Please design the pin that ends the travel of a robot's two largest joints. One pin serves both places. It stands in a reamed hole of 22 mm, 41 mm deep, in an aluminium casting; an M6 set screw presses on it from the side, 20 mm below the casting's face. Measured from that face, the moving arm strikes it somewhere between 50 and 80 mm up. A bought polyurethane sleeve, 22 mm bore and 45 mm long, is bonded on and must cover that zone.

The harder case is 4.5 kN, square to the pin, centred 63.5 mm above the face, when the motor pushes at its peak. The pin may not fold under that. In a real crash it should give way by bending, never snap, and be pulled out and replaced. Coolant mist reaches it. We need 600 a year.

A part that is meant to bend wants a soft, tough steel, so I take S235, turned from bar and zinc plated against the coolant mist.

The hole sets the diameter, 21.96 mm for a sliding fit. The bending moment at the face is 4.5 kN × 63.5 mm = 286 N m. Over a section modulus of 1,040 mm³ that is 275 MPa, so the skin yields a little. S235 of this thickness yields at 225 MPa, so the whole section folds only at 225 MPa × 1,765 mm³ = 397 N m. The pin therefore holds the motor's peak with 1.4 in hand against folding, though it may keep a slight set. A hardened pin would stay straighter but could snap, or pass the crash on to the casting.

It is 133 mm long: 40 mm in the hole and 93 mm outside. With the sleeve flush at the free end, rubber covers 48 to 93 mm, the whole striking zone. Both ends have a 1 mm chamfer to lead them into hole and sleeve. There is no flat or groove, so it goes in at any angle.

The part in FreeCAD (millimetres):

```python
"""Stop bar."""

import FreeCAD as App
import Part
from FreeCAD import Vector

PLAY = 0.04
STOP_BAR = 22
STOP_LENGTH = 133
STOP_SUNK = 40

bar = Part.makeCylinder((STOP_BAR - PLAY) / 2, STOP_LENGTH, Vector(0, 0, -STOP_SUNK))
ends = [e for e in bar.Edges if isinstance(e.Curve, Part.Circle)]
bar = bar.makeChamfer(1, ends)

result = bar
Part.show(result)
```
